Two upright pins stop a lifting table from turning, each 35 mm from its axis, and together they may allow no more than 0.2° of free play each way. Heights count from the top of the steel holder in which a pin stands, which has an 8 mm bore, 8 mm deep: a PTFE-lined bush, 10 mm long and 9.99 to 10.06 mm inside when fitted, slides along the pin and at full lift covers 31.3 to 41.3 mm, while the blind hole above the bush comes down to 44.3 mm at the lowest point. One pin may have to take 200 N sideways in the middle of the raised bush, in damp air, and 4,000 pins are used a year.

A lined bush wants a hard, fine surface that doesn't rust, so the pin is stainless 420, turned, hardened to about 50 HRC and ground.

The shank is 9.95 mm. In the largest bush this leaves about 0.06 mm to each side, or 0.06 / 35 rad = 0.10°, and the smallest bush still slides freely. The shank stands 43 mm above the holder. Its full diameter reaches 41.5 mm, just past the raised bush, and the last 1.5 mm is a slim lead-in for assembly.

Below, an 8.03 mm spigot is pressed into the holder, and the shoulder above it sets the height. The spigot is the weakest section: 200 N × 36.3 mm over 50.8 mm³ gives 143 MPa, which is low for hardened 420.

The part in OpenSCAD (millimetres):

```openscad
// Guide pin. Heights here count from the spigot's lower end, 8 mm below the top of the holder.

$fn = 96;

LEAD = 0.5;  // lead-in chamfers
RAMP = 1.5;  // length of the lead-in that enters the bush
PRESS = 0.03;  // interference of a press fit
PIN_D = 10;
PIN_PLAY = 0.05;
PIN_L = 43;
PIN_SPIGOT = 8;
HOLDER_H = 8;

PIN_SHANK_R = (PIN_D - PIN_PLAY) / 2;
PIN_TOP = HOLDER_H + PIN_L;
SPIGOT_R = (PIN_SPIGOT + PRESS) / 2;
SPIGOT = [[SPIGOT_R - LEAD, 0], [SPIGOT_R, 2 * LEAD], [SPIGOT_R, HOLDER_H]];

// A turned piece, from [radius, height] corners.
module turned(points) {
    rotate_extrude()
        polygon(points);
}

turned(concat(
    [[0, 0]],
    SPIGOT,
    [
        [PIN_SHANK_R, HOLDER_H],
        [PIN_SHANK_R, PIN_TOP - RAMP],
        [PIN_SHANK_R - LEAD, PIN_TOP],
        [0, PIN_TOP]
    ]
));
```
